- Divides a robot's body: battery and modules below, main circuit board above.
- Datum: middle of the shell, level with the plate's underside, y back, mm.
- Shell round it: 64.8 x 70.8 inside, corners chamfered.
- Four pillars below, Ø4.8, at x ±29.7, y −19.6 and 28.5, for 2 x 6 screws.
- Circuit board: 52 x 57 x 1.6, underside at z 5, Ø2.2 holes at x ±22.5, y −19.5 and 30.5. Solder tails hang 1.4 below it.
- Upright modules end at z −0.2 and must not lift out. The battery's top is at z −1, under a foam pad.
- A display board's back is at y −24.6 and needs support.
- Leads rise along both side walls between y −16 and 25. Loops of moving leads need 34 x 13 free round y −11.7.
- Make 200 a year; storage reaches 50 °C.

One flat plate can do several jobs here: carry the board, shut in the modules, press on the battery's pad and back the display. I print it in PETG, 2 mm thick, flat on the bed with its stands upward.

Its outline follows the shell with 0.2 mm of play. In the middle the front edge is cut straight at y −24.4, just behind the display's board, so that board cannot move back.

Four stands, 5.5 mm across and 3 mm high, keep the solder tails 1.6 mm off the plate. Their pilot holes run right through stand and plate. A 6 mm screw has 4.4 mm left under the circuit board, and 5 mm of plastic takes it.

Long notches at both sides let the leads rise along the walls. The rounded window near the front leaves the moving loops free, so they do not rub on an edge.

The part in FreeCAD (millimetres):

```python
"""Board plate."""

import math

import FreeCAD as App
import Part
from FreeCAD import Vector

PLAY = 0.2
LEAD_IN = 0.4  # the pilot holes' mouths are chamfered by three quarters of this
WIDTH = 68
DEPTH = 74
CORNER, CORNER_R = 5, 2  # upright chamfers and their blends
WALL = 1.6
FRONT = -DEPTH / 2
WINDOW_T = 0.8  # skin that the matrix shines through
HATCH_Y = -10.7
SHORT_SCREW = (2, 6, 3.8, 1.66)
PILOT, PASS = 0.8, 1.15  # pilot and clearance holes, in screw diameters
PCB = 1.6
PLATE_T = 2
STAND_H = 3
STAND_D = 5.5
PLATE_WINDOW_W, PLATE_WINDOW_L = 36, 15  # room for the slack of the feet's leads
PILLARS = [(s * 29.7, y) for s in (1, -1) for y in (-19.6, 28.5)]
CHASE_X, CHASE_FRONT, CHASE_BACK = 26.5, -16.3, 25.2  # notches in which the leads rise
SHIELD_FRONT = -23
SHIELD_HOLES = [(s * 22.5, y) for s in (1, -1) for y in (-19.5, 30.5)]
MATRIX = 32
MATRIX_T = 7
MATRIX_GAP = 3
MATRIX_BACK = FRONT + WINDOW_T + MATRIX_T + MATRIX_GAP + PCB


def block(xs, ys, zs):
    """A box between two values on each axis."""
    spans = (xs, ys, zs)
    return Part.makeBox(*(s[1] - s[0] for s in spans), Vector(*(s[0] for s in spans)))


def about(middle, size):
    return middle - size / 2, middle + size / 2


def round_upright(solid, radius):
    """Round all the upright edges of a prism."""
    height = solid.BoundBox.ZLength
    return solid.makeFillet(radius, [e for e in solid.Edges if e.BoundBox.ZLength > height / 2])


def outline(grow, height):
    """A prism on the shell's plan, grown outward."""
    x, y = WIDTH / 2 + grow, DEPTH / 2 + grow
    c = CORNER + grow * (2 - math.sqrt(2))
    points = [
        (x, c - y), (x, y - c), (x - c, y), (c - x, y),
        (-x, y - c), (-x, c - y), (c - x, -y), (x - c, -y),
    ]
    wire = Part.makePolygon([Vector(px, py, 0) for px, py in points + points[:1]])
    prism = Part.Face(wire).extrude(Vector(0, 0, height))
    return round_upright(prism, CORNER_R + grow)


def pilot(screw, x, y, top, depth):
    """The hole in which a tapping screw cuts its thread."""
    r = screw[0] * PILOT / 2
    lead = LEAD_IN * 0.75
    hole = Part.makeCylinder(r, depth - lead, Vector(x, y, top - depth))
    mouth = Part.makeCone(r, r + lead, lead, Vector(x, y, top - lead))
    return hole.fuse(mouth)


plate = outline(-WALL - PLAY, PLATE_T)

through = (-1, PLATE_T + 1)
cuts = [block(about(0, WIDTH), (FRONT, MATRIX_BACK + PLAY), through)]  # this edge backs the matrix
for s in (1, -1):
    chase = block(about(s * (CHASE_X + 5), 10), (CHASE_FRONT, CHASE_BACK), through)
    cuts.append(round_upright(chase, 1.5))
    cuts.append(block(about(s * (MATRIX / 2 + 10), 20), about(SHIELD_FRONT - 2, 4), through))
window = block(about(0, PLATE_WINDOW_W), about(HATCH_Y - 1, PLATE_WINDOW_L), through)
cuts.append(round_upright(window, 3))
for x, y in PILLARS:
    cuts.append(Part.makeCylinder(SHORT_SCREW[0] * PASS / 2, PLATE_T + 2, Vector(x, y, -1)))
for cutter in cuts:
    plate = plate.cut(cutter)

stands = [Part.makeCylinder(STAND_D / 2, STAND_H, Vector(x, y, PLATE_T)) for x, y in SHIELD_HOLES]
plate = plate.multiFuse(stands).removeSplitter()
for x, y in SHIELD_HOLES:
    plate = plate.cut(pilot(SHORT_SCREW, x, y, PLATE_T + STAND_H, PLATE_T + STAND_H + 1))

result = plate.removeSplitter()
Part.show(result)
```
